Two of these hold the free-swivelling front rollers of a garden robot, so 60,000 are needed a year. From the ground up: the roller, 66 mm across and 40 mm wide, turns on a 6 mm axle at 33 mm, and the axle must trail the swivel by 24 mm. The swivel is an 8 mm steel stem with a 12 mm head, 2.5 mm high, whose underside is at 78 mm. The stem may not turn or pull out. A plain bearing's end face at 91 mm takes the weight.

Nose-down on a 30% slope each roller carries 20 N, and it also bumps into edging stones. The axle's head and clip need flat outer faces 53 mm apart. Everything swings in a wheel arch of 68 mm radius, amid wet grass and grit.

Knocks from edging stones call for a tough plastic, and a pressed-in stem for a stiff one. Glass-filled nylon is both. The stem sits in a 7.92 mm bore, 10.5 mm long, with its head bearing from below, so it cannot pull out upward. Trailing by 24 mm, 20 N tilts it with 480 N mm, or about 3.3 MPa at the ends of the bore.

The legs are about 5.5 mm thick at the outline, but pocketed 2.8 mm deep from outside. What remains is a thin web with a border, two ribs, and a 12.5 mm boss round the axle, which is stiff without thick plastic. The gap between them widens downward from 41.4 mm, both for draft and to clear the roller.

A hollow bridge with 3 mm walls joins the legs, and crossed ribs tie the stem's boss to it. The boss stands 2 mm above the bridge, so only its 16 mm face rubs on the bearing.

CAD program (build123d, mm):

```python
"""Caster fork."""

import math
from build123d import *

DRAFT = 1.0
LEAST_DRAFT = 0.6
SKIN = 3.0
CASTER_TRAIL = 24
ROLLER_R = 33
ROLLER_AXLE_D = 6
FORK_W, FORK_LEG_T, FORK_Z, FORK_BOSS_Z = 53, 5.5, 89, 91
FORK_SIDE = [(-17, FORK_Z, 2), (-17, 80), (16, 26.5, 6), (35, 26.5, 2), (36, 46), (14, 78), (13, FORK_Z, 2)]
FORK_BROW_R = 20
STEM_D = 8
STEM_Z = 78
STEM_HEAD_D = 12
STEM_HEAD_H = 2.5
END = Plane.YZ  # outlines in y and z


def slope(angle):
    return math.tan(math.radians(angle))


def contour(points, grow=0.0, z=0.0, least=0.0):
    """A closed outline through (x, y, corner radius), moved outward by grow; every corner has the least radius or more."""
    corners = [Vector(p[0], p[1], z) for p in points]
    ways = [(b - a).normalized() for a, b in zip(corners, corners[1:] + corners[:1])]
    hand = math.copysign(1, sum(a.cross(b).Z for a, b in zip(corners, corners[1:] + corners[:1])))
    ends, edges = [], []
    for point, corner, before, after in zip(points, corners, ways[-1:] + ways, ways):
        turn = math.atan2(before.cross(after).Z, before.dot(after))
        mean = before + after
        tip = corner + Vector(mean.Y, -mean.X).normalized() * (hand * grow / math.cos(turn / 2))
        r = max(point[2] + grow * hand * math.copysign(1, turn), 0.3, least) if len(point) > 2 and point[2] else least
        if not r:
            ends.append((tip, None, tip))
            continue
        leg = r * abs(math.tan(turn / 2))
        ends.append((tip - before * leg, tip + (after - before).normalized() * (r / math.cos(turn / 2) - r), tip + after * leg))
    for (start, middle, end), following in zip(ends, ends[1:] + ends[:1]):
        edges += [Edge.make_three_point_arc(start, middle, end)] if middle is not None else []
        edges.append(Edge.make_line(end, following[0]))
    return Wire(edges)


def prism(points, z0, z1, grow=0.0, draft=DRAFT, on=Plane.XY, least=0.0):
    """The outline at z0, drawn to z1 and narrowing by the draft on its way."""
    if not draft:
        return Solid.extrude(on * Face(contour(points, grow, z0, least)), on.z_dir * (z1 - z0))
    return Solid.make_loft([on * contour(points, grow, z0, least), on * contour(points, grow - abs(z1 - z0) * slope(draft), z1, least)], ruled=True)


def oblong(x, y, length, width, r=0.0):
    return [(x + a * length / 2, y + b * width / 2, r) for a, b in ((1, 1), (-1, 1), (-1, -1), (1, -1))]


def block(x0, x1, y0, y1, z0, z1):
    return Solid.make_box(abs(x1 - x0), abs(y1 - y0), abs(z1 - z0), Plane((min(x0, x1), min(y0, y1), min(z0, z1))))


def peg(x, y, z0, z1, d, draft=LEAST_DRAFT, on=Plane.XY):
    """A round boss or core pin of diameter d at z0, narrowing toward z1."""
    base = Plane(on.from_local_coords((x, y, z0)), on.x_dir, on.z_dir * math.copysign(1, z1 - z0))
    return Solid.make_cone(d / 2, d / 2 - abs(z1 - z0) * slope(draft), abs(z1 - z0), base) if draft else Solid.make_cylinder(d / 2, abs(z1 - z0), base)


def pin(x, y, z0, z1, d, on=Plane.XY):
    return peg(x, y, z0, z1, d, 0, on)


def around(shape, angles, x=0.0, y=0.0):
    return [shape.rotate(Axis.Z, angle).translate((x, y, 0)) for angle in angles]


def one(shapes):
    """What a boolean left, as one shape."""
    solids = shapes.solids()
    return solids[0] if len(solids) == 1 else Compound(solids)


def union(first, *others):
    return one(first.fuse(*others))


def common(first, *others):
    for other in others:
        first = one(first.intersect(other))
    return first


def less(first, *others):
    return one(first.cut(*others))


def fork_bridge(inset):
    """The top of the fork, whose front wall bows out round the stem's boss."""
    half, front, rear = FORK_W / 2 - FORK_LEG_T + 1 + inset, FORK_SIDE[0][0] + 0.2 + inset, FORK_SIDE[-1][0] - 0.3 + 3 * inset
    foot, top = FORK_SIDE[1][1] - inset, FORK_Z - inset
    return union(prism([(half, front), (half, rear), (-half, rear), (-half, front)], foot, top), common(peg(0, 0, foot, top, 2 * (FORK_BROW_R - inset), DRAFT), block(-30, 30, -30, 0, 60, 100)))


def fork_gap():
    """The room between the legs."""
    return prism(oblong(0, 10, FORK_W - 2 * FORK_LEG_T - 0.6, 140), FORK_Z + 1, 0, draft=-LEAST_DRAFT)


face = FORK_W / 2
panel = less(prism(FORK_SIDE, face + 1, face - 2.8, -2.4, 3, END), pin(CASTER_TRAIL, ROLLER_R, 0, 40, 12.5, END),
             *[prism([(y, 95), (y + 2, 95), (CASTER_TRAIL + 1, ROLLER_R), (CASTER_TRAIL - 1, ROLLER_R)], 0, 40, draft=0, on=END) for y in (-15, -1)])
leg = less(prism(FORK_SIDE, face - FORK_LEG_T - 1, face, 0.05, DRAFT, END), panel, fork_gap())
with BuildPart() as fork:
    add([leg, leg.mirror(Plane.YZ), less(fork_bridge(0), fork_bridge(SKIN))])
    # Boss of the stem, with a cross of ribs
    add([pin(0, 0, FORK_Z - 1, FORK_BOSS_Z, 16), peg(0, 0, FORK_Z - 1, STEM_Z + 0.5, 16.5)])
    rib = prism(oblong(0, 0, 56, 2), FORK_Z - 1, STEM_Z + 3, draft=LEAST_DRAFT)
    add([common(r, block(4 - face, face - 4, -15, 12, 70, FORK_Z)) for r in around(rib, (32, -32))])
    add([pin(0, 0, 70, 95, STEM_D - 0.08), pin(0, 0, 70, STEM_Z + STEM_HEAD_H, STEM_HEAD_D + 0.4), pin(CASTER_TRAIL, ROLLER_R, -40, 40, ROLLER_AXLE_D + 0.1, END)], mode=Mode.SUBTRACT)

result = fork.part
```
